- Body of a plug-in ionizing electrode: it holds a needle at about 4 kV, lets ions out to the front and keeps fingers off the tip.
- Datum: the socket's seat; positive toward the user.
- Needle: tungsten, 1.5 mm thick, tip at +10.5 mm, tail at -6.5 mm. A spring contact presses on the tail with 1 N.
- Socket: a well 25 mm wide at its mouth, which lies at +11 mm. Its floor is 2.5 mm thick with a 12.3 mm hole and two opposite notches, 4.4 mm wide, reaching 9.3 mm from the axis.
- Behind the floor, stops 2 mm high allow a 45° turn, and sprung ridges 0.3 mm high give the click.
- A 12 mm fingertip must stay clear of the tip.
- Changed by hand, without tools; the turn may take about 75 N mm.
- Four per balance: 12,000 a year, spares not counted.

The user replaces the whole electrode, so needle and guard should be one piece that is cheap at 12,000 a year. I mould flame-retardant polycarbonate round the needle. It grips 9 mm of the shank and insulates it.

- **Guard:** four prongs stand 4 mm beyond the tip and leave an opening of about 8 mm. A 12 mm fingertip sinks in 6 - √(6² - 4²) = 1.5 mm there, and less than 2 mm at the slightly wider prong ends, so about 2 mm remains. The front stays open for the ions.
- **Ring:** 22 mm across and higher than the tip, it guards the sides. With the prongs it stands out of the well, which gives fingers a hold for the turn.
- **Bayonet:** two lugs, 4 mm wide and 2 mm thick, grip behind the floor. The flange sits 2.6 mm in front of them, 0.1 mm more than the floor's thickness, so it turns freely.
- **Moulding:** windows in the flange over the lugs let the tool form them with a straight pull. A groove round the needle's hub keeps the stem's walls even.

CAD program (CadQuery, mm):

```python
"""Electrode cage. z points toward the user; z = 0 lies 0.5 mm behind the socket's seat."""

import math

import cadquery as cq

DRAFT = 1
ION_WALL = 2
CAGE_D, CAGE_Z, CAGE_H, PRONG_H = 22, 0.6, 12.5, 15
STEM_D = 12
LUG_R = 8.3
LUG_W = 4
LUG_WINDOW = (5.5, 8.6, -2.2, 2.2)
NEEDLE_D = 1.5

r, stem, bore, foot = CAGE_D / 2, STEM_D / 2, NEEDLE_D / 2, -2 * ION_WALL
cage = (
    cq.Workplane("XZ")
    .polyline([
        (bore, foot), (2.4, foot), (2.5, 0), (4.1, 0), (4.2, foot), (stem - 0.05, foot), (stem, CAGE_Z), (r, CAGE_Z), (r - 0.2, CAGE_H),
        (r - 1.8, CAGE_H), (r - 2, 2.2), (2.5, 2.2), (2.3, 5), (bore, 5),
    ])
    .close()
    .revolve(360, (0, 0, 0), (0, 1, 0))
    .faces(">Z")
    .edges(cq.selectors.RadiusNthSelector(-1))
    .fillet(0.6)
)

# prongs that guard the tip
u0, u1 = 4, r - 0.7
prong = (
    cq.Workplane("XY", origin=(0, 0, 2))
    .center((u0 + u1) / 2, 0)
    .rect(u1 - u0, 2.4)
    .extrude(PRONG_H - 2, taper=DRAFT)
)
for k in range(4):
    cage = cage.union(prong.rotate((0, 0, 0), (0, 0, 1), 45 + 90 * k))

lug_x = (5 + LUG_R) / 2
lugs = (
    cq.Workplane("XY", origin=(0, 0, foot))
    .pushPoints([(lug_x, 0), (-lug_x, 0)])
    .rect(LUG_R - 5, LUG_W)
    .extrude(ION_WALL)
)

# the windows are drawn at their wide upper end and narrow downwards
x0, x1, y0, y1 = LUG_WINDOW
window_x = (x0 + x1) / 2
spread = 2 * ION_WALL * math.tan(math.radians(DRAFT))
windows = (
    cq.Workplane("XY", origin=(0, 0, CAGE_Z + ION_WALL))
    .pushPoints([(window_x, 0), (-window_x, 0)])
    .rect(x1 - x0 + spread, y1 - y0 + spread)
    .extrude(-ION_WALL, taper=DRAFT)
)

result = cage.union(lugs).cut(windows)
```
